This part holds strips of cut component tape on the moving bed of a circuit board printer. Slotted covers lie on top of it. The datum is its front left corner on the bed's steel sheet; x runs right, y to the rear.

- Tapes to EIA-481 run along y, centred at x = 22, 36, 50, 67, 81 and 95 (8 mm wide), 112 and 130 (12 mm), and 154 (16 mm).
- Under each tape lies a sponge pad 4 mm thick, from y = 11 to 58, which presses the tape up to the cover.
- A 1.5 mm pin at y = 6 takes a sprocket hole, 1.75 mm from the tape's right edge.
- The covers' undersides are 7.5 mm above the sheet.
- Four M3 screws pass through covers and tray at (7, 10), (74, 17), (121, 17) and (142.3, 17).
- A plate at 150 °C begins at y = 67, a window ends at x = -2, and the steel sheet ends at x = 167.
- Strips may be longer than the tray.
- Make 100 a year.

Nine lanes must line up with slots in the covers, next to a hot plate. One block of 6061 milled in a single set-up keeps their spacing and stands the heat. It is 164 x 63 x 7.5 mm, anodised grey.

Each lane is the tape's nominal width plus 0.5 mm, which makes the lanes 8.5, 12.5 and 16.5 mm wide. EIA-481 lets a tape be 0.3 mm wider than nominal, and with only 0.2 mm added such a tape would jam by 0.1 mm. The other 0.3 mm is all on the left, as the sprocket holes are measured from the right edge, and it still leaves 0.9 mm beside the screw holes. A tape of nominal width has 0.5 mm to spare, so it is laid along the right wall before its cover presses it down.

The lanes are 4 mm deep, the height of the pad. The tape then squeezes the sponge by its own thickness and is pressed against the cover.

The lanes run out through the front edge, so a long strip can hang out. At the rear they stop 2 mm short of the edge, which leaves a wall towards the hot plate.

The 3.5 mm floor holds the sprocket pins in 1.55 mm holes, where they are glued. The screw holes are plain 3.4 mm, in the lands beside the lanes, because the countersinks belong in the covers.

CAD program (CadQuery, mm):

```python
"""Tape tray. Lanes for cut tape. With its cover off, a strip is laid on the lane's pad and hooked over the pin by a sprocket hole.
The solid's origin is the middle of its underside, 82 mm right of the brief's datum and 31.5 mm behind it. The sizes below are the printer's own, in which that datum is (-57, 31, 110)."""

import cadquery as cq

CLEARANCE = 3.4  # M3
CASE_TOP = 110
TRAY_H = 10
TAPE_COVER_T = 2.5
POCKET_R = 2.5
TAPE_PLAY = 0.2
TAPE_OVER = 0.3  # EIA-481 lets a tape be so much wider than nominal; the lane's left wall makes room for it
LANE_END = 2
TAPE_X = (-57, 107)
TAPE_Y = (31, 94)
TAPE_DEPTH = 4
TAPE_LANES = ((-35, 8), (-21, 8), (-7, 8), (10, 8), (24, 8), (38, 8), (55, 12), (73, 12), (97, 16))  # place, tape width to EIA-481
SPROCKET_EDGE = 1.75
SPROCKET_D = 1.5
SPROCKET_Y = 37


def plan(z):
    """A workplane that carries the layout's own sizes into the tray."""
    return cq.Workplane("XY", origin=(-mid(TAPE_X), -mid(TAPE_Y), z - CASE_TOP))


def about(width, middle=0):
    return middle - width / 2, middle + width / 2


def mid(limits):
    return sum(limits) / 2


TAPE_SCREWS = [(-50, 41), (17, 48), (64, 48), (85.3, 48)]
TAPE_TOP = CASE_TOP + TRAY_H - TAPE_COVER_T
LANE_Y, LANE_FLOOR = (TAPE_Y[0] - 2 * POCKET_R, TAPE_Y[1] - LANE_END), TAPE_TOP - TAPE_DEPTH
SPROCKETS = [(x + tape / 2 - SPROCKET_EDGE, SPROCKET_Y) for x, tape in TAPE_LANES]

tray = cq.Workplane("XY").box(
    TAPE_X[1] - TAPE_X[0], TAPE_Y[1] - TAPE_Y[0], TAPE_TOP - CASE_TOP, centered=(True, True, False)
)

for x, tape in TAPE_LANES:
    left, right = about(tape + TAPE_PLAY, x)
    left -= TAPE_OVER
    lane = (
        plan(LANE_FLOOR)
        .center(mid((left, right)), mid(LANE_Y))
        .rect(right - left, LANE_Y[1] - LANE_Y[0])
        .extrude(TAPE_DEPTH)
        .edges("|Z")
        .fillet(POCKET_R)
    )
    tray = tray.cut(lane)

screw_holes = plan(CASE_TOP).pushPoints(TAPE_SCREWS).circle(CLEARANCE / 2).extrude(TAPE_TOP - CASE_TOP)
sprocket_holes = plan(CASE_TOP).pushPoints(SPROCKETS).circle((SPROCKET_D + 0.05) / 2).extrude(LANE_FLOOR - CASE_TOP)

result = tray.cut(screw_holes).cut(sprocket_holes)
```
